Base of an air slide table, 1,500 a year. Datum: middle of the front end, on the underside; x rearward, z up.

- Two 8 mm pistons on y = ±11, z = 7.5; seals travel x = 140 to 218, 0.7 MPa.
- Rod covers, 7.46 mm with 7.94 mm heads, x = 111 to 125.3.
- Table legs 7.4 mm wide, with 7 mm bushings on the rods, sweep x = 19.5 to 108.6.
- Rail 12 x 160 mm from x = 24.5, underside z = 14.5; six M3 screws from below, x = 28.5, then every 30.
- Base plate below: M3 screws through the centre line at x = 43.5, 73.5, 133.5, 163.5; 4 mm dowels at x = 51 and 204.
- Stop holders on z = 16, x = 9.5 to 22.5 and 186.5 to 199.5, four M2.5 each; 300 N blows.
- 10 mm caps with DIN 472 rings close the bores.
- M5 plugs close the side ports at x = 127.5 and 221.5; a 3.5 mm ball, pressed in at x = 2.2, closes the front end of the air passage.
- Table passes at z = 16.5.

Both M5 supply ports face rearward. Two 4 mm round switches must slide beside one piston.

The rail, switches and air all need long straight features, so I extrude the section in 6063-T6, 47 x 16 mm. At 1,500 a year the die pays. It gives the round switch grooves and a 3 mm air passage over the full 231 mm. The holes, channels and seats are then machined, and the bores are drilled in a jig and finished with a burnishing reamer.

The bores keep 3.5 mm of wall below them. Each ends at x = 124.1 in a cone down to 7.5 mm, which stops the rod cover against the air. At the rear, an 8.7 mm chamber lets air in behind the piston seal, so the seal never crosses a port. A cross drilling at x = 127.5 joins both rod sides to the passage, and one at 221.5 joins both head sides to the middle port.

Channels 8.5 mm wide, from x = 14 to 110, leave 0.55 mm on each side of the table's legs above z = 7.5. Below that, the legs' half-round feet have 0.3 mm all round in the channels' 8 mm round floor. The deck is 34.6 mm wide to support the stop holders.

CAD program (CadQuery, mm):

```python
"""Body."""

import math
import cadquery as cq

COARSE = {2.5: 0.45, 3: 0.5, 4: 0.7, 5: 0.8}
POINT = 140  # drill point
SIDES = (-1, 1)


class HoleSize:
    """kind: drill, ream or tap. head: diameter and depth of a counterbore. lead: chamfer at the mouth. way: diameter and depth of an air way beyond a thread."""

    def __init__(self, kind, d, depth, blind=False, head=(), lead=0.2, runs_on=0, way=()):
        self.kind = kind
        self.d = d
        self.depth = depth
        self.blind = blind
        self.head = head
        self.lead = lead
        self.runs_on = runs_on
        self.way = way

    @property
    def pilot(self):
        """Diameter and depth of the drill that goes first."""
        if self.kind == "tap":
            pitch = COARSE[self.d]
            return round(self.d - pitch, 2), self.runs_on or self.depth + 2 * pitch * self.blind
        if self.kind == "ream":
            return round(self.d - 0.2, 1), self.depth + 0.6 * self.blind
        return self.d, self.depth


def air_port(runs_on=0, way=()):
    return HoleSize("tap", 5, 5.2, True, lead=0.1, runs_on=runs_on, way=way)


BODY_L, BODY_W, BODY_H = 231, 47, 16
DECK_W, LIP_W, LIP_Z = 34.6, 44, 15.1
LEDGE_Z, LEDGE_Y, LEDGE_R, EDGE_R = 8.7, 21.5, 1.4, 0.3
GROOVE_D, GROOVE_Y, GROOVE_Z, GROOVE_SLOT = 4.2, 19.4, 12, 3  # round groove for 4 mm switches
SEAT_W, SEAT_Z = 12.06, 14.5
BORE_D, BORE_Y, BORE_Z = 8, 11, 7.5  # bores 8 H8, Ra 0.4
COVER_SEAT_D, SHOULDER_X = 7.5, 124.1  # each bore ends in a conical shoulder, which leads into the smaller H7 seat of its rod cover
CHANNEL_W, CHANNEL_R, CHANNEL_X = 8.5, 3.2, (14, 110)
PASSAGE_D, PASSAGE_Y, END_PORT_Z = 3, -19.3, 5  # air passage to the rod side
SIDE_PORT_X, SIDE_PORT_Z = (127.5, 221.5), 4.5
PORT = air_port()  # all four air ports are M5 x 0.8
ROD_SIDE_PORT = air_port(runs_on=BODY_W / 2 - PASSAGE_Y)  # joins both bores to the passage, where no seal passes
HEAD_SIDE_PORT = air_port(way=(3, 32.4))  # joins the chambers behind both bores
CENTRE_PORT = air_port(runs_on=BODY_L - SIDE_PORT_X[1])
BALL_SEAT = HoleSize("ream", 3.47, 4.5, True)
CAP_SEAT, CAP_GLAND = (10, 3.4), (9.2, 6.1)  # diameter and depth at each end of a bore
CHAMBER = (8.7, 11.4)  # behind each bore, wider than the free piston seal: the head side's air enters here
SEAL_LEAD_ANGLE = 30  # lead-ins for the O-rings and the piston seals
RING_GROOVE_D = 10.4
RING_GROOVE_W = 1.1
RING_GROOVE_AT = 0.8
COVER_SCREW_X = 118.5  # the air presses each rod cover on its shoulder; a set screw keeps it there when vented
COVER_SCREW_HOLE = HoleSize("tap", 3, 4.2)
BODY_THREAD_X, BODY_THREAD = 212, HoleSize("tap", 4, SEAT_Z)
BASE_DOWEL_X = (51, 204)
BODY_DOWEL_HOLE, BODY_DOWEL_SLOT = HoleSize("ream", 4.02, 4.2, True, lead=0.3), (6, 4.04, 4.2)
RAIL_X = 24.5
RAIL_FIRST, RAIL_PITCH = 4, 30
RAIL_THREAD_X = [RAIL_FIRST + k * RAIL_PITCH for k in range(6)]
RAIL_MOUNT_X = [x + RAIL_PITCH / 2 for x in RAIL_THREAD_X[:-1]]
RAIL_SCREW_HOLE = HoleSize("drill", 3.4, SEAT_Z, head=(6, 8))  # the rail is screwed on from below
BODY_MOUNT_HOLE = HoleSize("drill", 3.4, SEAT_Z)
HOLDER_X = (22.5, 186.5)
HOLDER_SCREWS = [(x, s * y) for x, y in ((3.5, 3.8), (9.6, 4.4)) for s in SIDES]
HOLDER_THREAD = HoleSize("tap", 2.5, 5.8, True, lead=0)
MOUNT_X = [RAIL_X + x for x in RAIL_MOUNT_X[:2] + RAIL_MOUNT_X[3:]]  # the table never uncovers the rail's middle hole, so it stays empty
HOLDER_PLACES = [(face + way * x, y) for face, way in zip(HOLDER_X, SIDES) for x, y in HOLDER_SCREWS]
LEAD_SLOPE = math.tan(math.radians(SEAL_LEAD_ANGLE))


def point_of(d):
    return d / 2 / math.tan(math.radians(POINT / 2))


def turned(*corners):
    """A body of revolution about z through the corners (radius, z)."""
    return cq.Workplane("XZ").polyline(corners).close().revolve(360, (0, 0), (0, 1)).val()


def drilling(size):
    """A hole of that size, sunk against z."""
    steps = [size.head] * bool(size.head) + [(size.d, size.depth + (0 if size.blind else 0.01))]
    if size.blind and size.kind in ("tap", "ream"):
        steps.append(size.pilot)
    mouth = steps[0][0] / 2
    profile, top = [(0, 0), (mouth + size.lead, 0)], size.lead
    for d, depth in steps:
        profile += [(d / 2, -top), (d / 2, -depth)]
        top = depth
    if size.way:
        d, depth = size.way
        profile += [(d / 2, -top - point_of(steps[-1][0] - d)), (d / 2, -depth)]
        steps, top = steps + [size.way], depth
    profile.append((0, -top - point_of(steps[-1][0]) * size.blind))
    return turned(*dict.fromkeys(profile))


def facing(way, tool, *places):
    """The tool at places on a face that looks along `way`."""
    return cq.Workplane().newObject([tool.moved(cq.Plane(origin=p, normal=way).location) for p in places])


def in_ledge(edge):
    """Whether a lengthwise edge is the inner corner of a ledge."""
    c = edge.Center()
    return abs(abs(c.y) - LEDGE_Y) < 0.01 and abs(c.z - LEDGE_Z) < 0.01


# the extruded section
half = [(BODY_W / 2, 0), (BODY_W / 2, LEDGE_Z), (LEDGE_Y, LEDGE_Z), (LEDGE_Y, GROOVE_Z - GROOVE_SLOT / 2),
        (GROOVE_Y, GROOVE_Z - GROOVE_SLOT / 2), (GROOVE_Y, GROOVE_Z + GROOVE_SLOT / 2), (LIP_W / 2, GROOVE_Z + GROOVE_SLOT / 2),
        (LIP_W / 2, LIP_Z), (DECK_W / 2 + BODY_H - LIP_Z, LIP_Z), (DECK_W / 2, BODY_H),
        (SEAT_W / 2, BODY_H), (SEAT_W / 2, SEAT_Z)]
body = (
    cq.Workplane("YZ")
    .polyline(half + [(-y, z) for y, z in reversed(half)])
    .close()
    .extrude(BODY_L)
)
body = body.edges("|X").filter(lambda e: abs(e.Center().y) > LEDGE_Y - 0.1 and not in_ledge(e)).fillet(EDGE_R)
body = body.edges("|X").filter(in_ledge).fillet(LEDGE_R)
for d, places in ((GROOVE_D, [(s * GROOVE_Y, GROOVE_Z) for s in SIDES]),
                  (COVER_SEAT_D, [(s * BORE_Y, BORE_Z) for s in SIDES]),
                  (PASSAGE_D, [(PASSAGE_Y, END_PORT_Z)])):
    body = body.cut(cq.Workplane("YZ").pushPoints(places).circle(d / 2).extrude(BODY_L))

# rod channels
bore = BORE_D / 2
for s in SIDES:
    body = body.cut(
        cq.Workplane("XY", origin=(sum(CHANNEL_X) / 2, s * BORE_Y, BORE_Z))
        .rect(CHANNEL_X[1] - CHANNEL_X[0], CHANNEL_W)
        .extrude(BODY_H)
        .edges("|Z")
        .fillet(CHANNEL_R)
    )
    end = CHANNEL_X[1] - bore
    body = body.cut(
        cq.Workplane("XZ", origin=(0, s * BORE_Y, BORE_Z))
        .lineTo(0, bore)
        .lineTo(end, bore)
        .threePointArc((end + bore * math.sqrt(0.5), bore * math.sqrt(0.5)), (CHANNEL_X[1], 0))
        .close()
        .revolve(360, (0, 0), (1, 0))
    )

# cylinder bores, from the chamber at the rear to the shoulder
chamber, nose, length = CHAMBER[0] / 2, COVER_SEAT_D / 2, BODY_L - SHOULDER_X
cylinder = turned((0, 0), (chamber, 0), (chamber, -CHAMBER[1]), (bore, -CHAMBER[1] - (chamber - bore) / LEAD_SLOPE),
                  (bore, (bore - nose) / LEAD_SLOPE - length), (nose, -length), (0, -length))
body = body.cut(facing((1, 0, 0), cylinder, *[(BODY_L, s * BORE_Y, BORE_Z) for s in SIDES]))

# cap seats with their ring grooves, at both ends of both bores
seat, gland, groove = CAP_SEAT[0] / 2, CAP_GLAND[0] / 2, RING_GROOVE_D / 2
cap = turned((0, 0), (seat + 0.2, 0), (seat, -0.2), (seat, -RING_GROOVE_AT), (groove, -RING_GROOVE_AT), (groove, -RING_GROOVE_AT - RING_GROOVE_W),
             (seat, -RING_GROOVE_AT - RING_GROOVE_W), (seat, -CAP_SEAT[1]), (gland, -CAP_SEAT[1] - (seat - gland) / LEAD_SLOPE),
             (gland, -CAP_GLAND[1]), (0, -CAP_GLAND[1]))
for x, way in zip((0, BODY_L), SIDES):
    body = body.cut(facing((way, 0, 0), cap, *[(x, s * BORE_Y, BORE_Z) for s in SIDES]))

# air ports
for x, port in zip(SIDE_PORT_X, (ROD_SIDE_PORT, HEAD_SIDE_PORT)):
    body = body.cut(facing((0, 1, 0), drilling(port), (x, BODY_W / 2, SIDE_PORT_Z)))
for y, port in ((0, CENTRE_PORT), (PASSAGE_Y, PORT)):
    body = body.cut(facing((1, 0, 0), drilling(port), (BODY_L, y, END_PORT_Z)))
body = body.cut(facing((-1, 0, 0), drilling(BALL_SEAT), (0, PASSAGE_Y, END_PORT_Z)))

# from the top: holder screws and the mounting thread
body = body.cut(facing((0, 0, 1), drilling(HOLDER_THREAD), *[(x, y, SEAT_Z) for x, y in HOLDER_PLACES]))
body = body.cut(facing((0, 0, 1), drilling(BODY_THREAD), (BODY_THREAD_X, 0, SEAT_Z)))

# from below: rail screws, mounting holes, cover screws, dowel hole and slot
for size, places in ((RAIL_SCREW_HOLE, [(RAIL_X + x, 0, 0) for x in RAIL_THREAD_X]),
                     (BODY_MOUNT_HOLE, [(x, 0, 0) for x in MOUNT_X]),
                     (COVER_SCREW_HOLE, [(COVER_SCREW_X, s * BORE_Y, 0) for s in SIDES]),
                     (BODY_DOWEL_HOLE, [(BASE_DOWEL_X[0], 0, 0)])):
    body = body.cut(facing((0, 0, -1), drilling(size), *places))
body = body.cut(
    cq.Workplane("XY", origin=(BASE_DOWEL_X[1], 0, 0))
    .slot2D(*BODY_DOWEL_SLOT[:2])
    .extrude(BODY_DOWEL_SLOT[2])
)

result = body
```
